Between each two jaws of a three-jaw gripper, a plate on the aluminium body's top face holds the jaws' greased, sliding steel feet down; 1,200 are needed a year. From the gripper's axis, the two jaws run out at 60° either side of the plate's centreline, with feet 18 mm wide level with the body's top and necks 10 mm wide rising 6.87 mm above it near the axis; M4 body threads lie 16.5 and 29.5 mm along each jaw and 13.3 mm beside its centreline, and 2 mm dowels stand 2 mm proud at 23.3 and 11.9 mm. On the centreline it takes a cover's M3 screw at 9.5 mm and a 7 mm post at 18 mm, and leaves a 10 mm screwdriver way at 31 mm, while one jaw can pull up with 1,100 N or tip with 40 N·m, shared by two plates. Each jaw runs in a lobe of the body, whose top is 75 mm across, ends flat 34.3 mm out on each lobe and is hollowed between lobes to a 24 mm radius centred 51 mm out; the plate must not overhang it.

Greased steel feet slide under this plate and pull on its edges, so it is 16MnCr5, milled from flat bar and case-hardened. Only the underside is ground, because that face alone holds the jaws down.

- The long edges stand 5.15 mm from each jaw's centreline. That clears the neck by 0.15 mm and overlaps the foot by 3.85 mm, or 3.45 mm after the edge chamfer.
- At 7 mm thick, the top lies just above the necks near the axis, so a flat cover can span them.
- Counterbores 4.8 mm deep sink the M4 heads and leave 2.2 mm of steel under them. Only 0.34 mm stands between each inner counterbore and the post's hole, and a case from both sides would make that wall brittle right through. So before carburising, the counterbores, the post's hole, the top of the wall between them and the M3 thread are coated with stop-off paste, and stay tough. This is a step by hand on every plate.
- The dowel holes are 2.1 mm. This small play is less than the clearance at the necks, so the plates go on without matching.
- The outer end is scalloped, and a 10 mm groove in it lets the screwdriver pass.

CAD program (CadQuery, mm):

```python
"""Guide plate."""

import math
import cadquery as cq

CLEARANCE = {3: 3.4, 4: 4.5, 5: 5.3}
EDGE = 0.4  # chamfer on outer edges
LEAD = 0.3  # lead-in of small holes
BODY_D = 75
FLAT = 34.3  # axis to the end of a lobe
SCALLOP_R, SCALLOP_AT = 24, 51
MOUNT_PCD, FLUTE_D = 62, 10
STAR_D, STAR_AT = 7, 18
PLATE_T, GUIDE_W, PLATE_CORNER = 7, 10.3, 1.2
PLATE_TIP = 6.5
PLATE_M, PLATE_SCREWS_ALONG, PLATE_SCREWS_ACROSS = 4, (16.5, 29.5), 13.3
COUNTERBORE_D, COUNTERBORE_H = 8, 4.8  # kept free of the case, like the post's hole 0.34 away and the M3 thread
COUNTERBORE_R = 0.5
DOWEL_D = 2
DOWEL_AT = (23.3, 11.9)
DOWEL_HOLE_D, DOWEL_HOLE_DEPTH = DOWEL_D + 0.1, 2.5  # the plate's edges stay clear of the jaws' necks within this play
COVER_M, COVER_SCREW_AT = 3, 9.5


def turned(angle, along, across=0):
    """x, y of a place that is given along and across the direction angle."""
    c, s = math.cos(math.radians(angle)), math.sin(math.radians(angle))
    return along * c - across * s, along * s + across * c


def beside_jaws(along, across):
    """The two places of the plate on +x that lie so far along and across its two lobes."""
    return [turned(-60, along, across), turned(60, along, -across)]


PLATE_HOLES = [p for along in PLATE_SCREWS_ALONG for p in beside_jaws(along, PLATE_SCREWS_ACROSS)]
PLATE_DOWELS = beside_jaws(*DOWEL_AT)


def plate_outline():
    """The sector between two jaws, about +x."""
    c, s = math.cos(math.radians(60)), math.sin(math.radians(60))
    tip_low, tip_high = beside_jaws((PLATE_TIP - GUIDE_W / 2 * s) / c, GUIDE_W / 2)
    end_low, end_high = beside_jaws(FLAT, GUIDE_W / 2)
    return (
        cq.Sketch()
        .circle(BODY_D / 2)
        .polygon([tip_low, end_low, (FLAT / c, 0), end_high, tip_high, tip_low], mode="i")
        .push([(SCALLOP_AT, 0)])
        .circle(SCALLOP_R, mode="s")
        .reset()
        .vertices(">X")
        .chamfer(PLATE_CORNER)
        .reset()
        .vertices(">Y or <Y")
        .chamfer(EDGE)
        .reset()
    )


top = cq.Workplane("XY", origin=(0, 0, PLATE_T))
underside = cq.Workplane(cq.Plane(origin=(0, 0, 0), xDir=(1, 0, 0), normal=(0, 0, -1)))
floor_z = PLATE_T - COUNTERBORE_H

plate = (
    cq.Workplane("XY")
    .placeSketch(plate_outline())
    .extrude(PLATE_T)
    .faces("|Z")
    .edges()
    .chamfer(EDGE)
    .copyWorkplane(top)
    .pushPoints([(MOUNT_PCD / 2, 0)])
    .hole(FLUTE_D)
    .pushPoints(PLATE_HOLES)
    .cboreHole(CLEARANCE[PLATE_M], COUNTERBORE_D, COUNTERBORE_H)
)
plate = (
    plate.edges("%CIRCLE")
    .filter(lambda e: abs(e.Center().z - floor_z) < 0.01 and abs(e.radius() - COUNTERBORE_D / 2) < 0.01)
    .fillet(COUNTERBORE_R)
)
plate = (
    plate.copyWorkplane(top)
    .pushPoints([(STAR_AT, 0)])
    .hole(STAR_D)
    .pushPoints([(COVER_SCREW_AT, 0)])
    .hole(COVER_M)
    .copyWorkplane(underside)
    .pushPoints(PLATE_DOWELS)
    .cskHole(DOWEL_HOLE_D, DOWEL_HOLE_D + 2 * LEAD, 90, depth=DOWEL_HOLE_DEPTH)
)

result = plate
```
